- Role: carries a small linear actuator beside a water nozzle. The actuator slides the nozzle's spray sleeve along the jet.
- Datum: the jet's axis and the nozzle's flat shoulder, which faces along the jet.
- Shoulder: 120 mm outside; a round body of 99.4 mm rises from it. There is metal for M4 threads on a 55 mm radius.
- Actuator: axis parallel to the jet, 103 mm from it; foot 34 × 36 mm, facing back against the jet, 6 mm ahead of the shoulder, with an M8 thread.
- Force: 800 N rated, 900 N at most, pushing and pulling.
- The sleeve comes back to 12 mm from the shoulder. Screw heads count.
- Outward room: 125 mm from the jet's axis, as other parts pass close when the barrel is raised.
- Water, foam and heat. Yearly number: 100.

The force acts 43 mm outside the shoulder's edge, so the ear is a short cantilever: 900 N × 43 mm = 39 N m. Where it leaves the shoulder it is 81 mm wide, and at 6 mm thick it sees 79 MPa when the actuator pushes. When it pulls, the ear lifts off the shoulder's edge. It then hangs on the two nearest screws, 51 mm out from the axis, and bears on the shoulder behind them. The plate is bent most if it bears as far back as the next pair, 21 mm out: the two screws then pull with 900 N × 82 / 30 = 2460 N. The worst section lies 42 mm out, where the hole for the body leaves only 42 mm of width: 900 N × 61 mm − 2460 N × 9 mm = 33 N m, or about 130 MPa. 6061-T6 yields at about 275 MPa, so the ear holds twice over.

Thicker isn't possible. M4 cap heads add 4 mm, and the sleeve returns to 12 mm, so 6 mm leaves 2 mm free; 8 mm would leave none.

The outline is a 62 mm radius round the nozzle drawn in to 19 mm round the actuator, which reaches 122 mm from the axis. A 100.6 mm hole slips over the body. Eight M4 screws on the 55 mm radius hold it; when the actuator pulls the sleeve back, the thin ring bends and bears close behind the nearest two. At about 10 mm behind, they take 900 N × 62 / 10 / 2 = 2.8 kN each. When it pushes, the ear levers on the shoulder's edge, 9.2 mm outside them, and they take up to 38.7 N m / 9.2 mm / 2 = 2.1 kN each. Screws of class 8.8, tightened to about 4 kN, hold both. One 9 mm hole takes the actuator's M8 screw. A flat laser-cut plate does all this without a fold, and it is anodised.

The model, in CadQuery:

```python
"""Actuator ear."""

from math import acos, cos, degrees, radians, sin
import cadquery as cq

CLEAR = {3: 3.4, 4: 4.5, 5: 5.5, 6: 6.6, 8: 9, 10: 11, 12: 13.5}
LAND_D = 100
DISC_T = 6
EAR_SCREW_R = 55
ACTUATOR_R = 103
DISC_R = 62
TIP_R = 19


def polar(radius, angle):
    return radius * cos(radians(angle)), radius * sin(radians(angle))


def ring_of(radius, count, start=0):
    return [polar(radius, start + 360 * k / count) for k in range(count)]


EAR_SCREWS = ring_of(EAR_SCREW_R, 8, 22.5)

# The straight sides touch both round ends at this angle from the x axis
tangent = degrees(acos((DISC_R - TIP_R) / ACTUATOR_R))
disc_x, disc_y = polar(DISC_R, tangent)
tip_x, tip_y = polar(TIP_R, tangent)

result = (
    cq.Workplane("XY")
    .moveTo(disc_x, disc_y)
    .threePointArc((-DISC_R, 0), (disc_x, -disc_y))
    .lineTo(ACTUATOR_R + tip_x, -tip_y)
    .threePointArc((ACTUATOR_R + TIP_R, 0), (ACTUATOR_R + tip_x, tip_y))
    .close()
    .pushPoints([(0, 0)])
    .circle((LAND_D + 0.6) / 2)
    .pushPoints(EAR_SCREWS)
    .circle(CLEAR[4] / 2)
    .pushPoints([(ACTUATOR_R, 0)])
    .circle(CLEAR[8] / 2)
    .extrude(DISC_T)
)
```
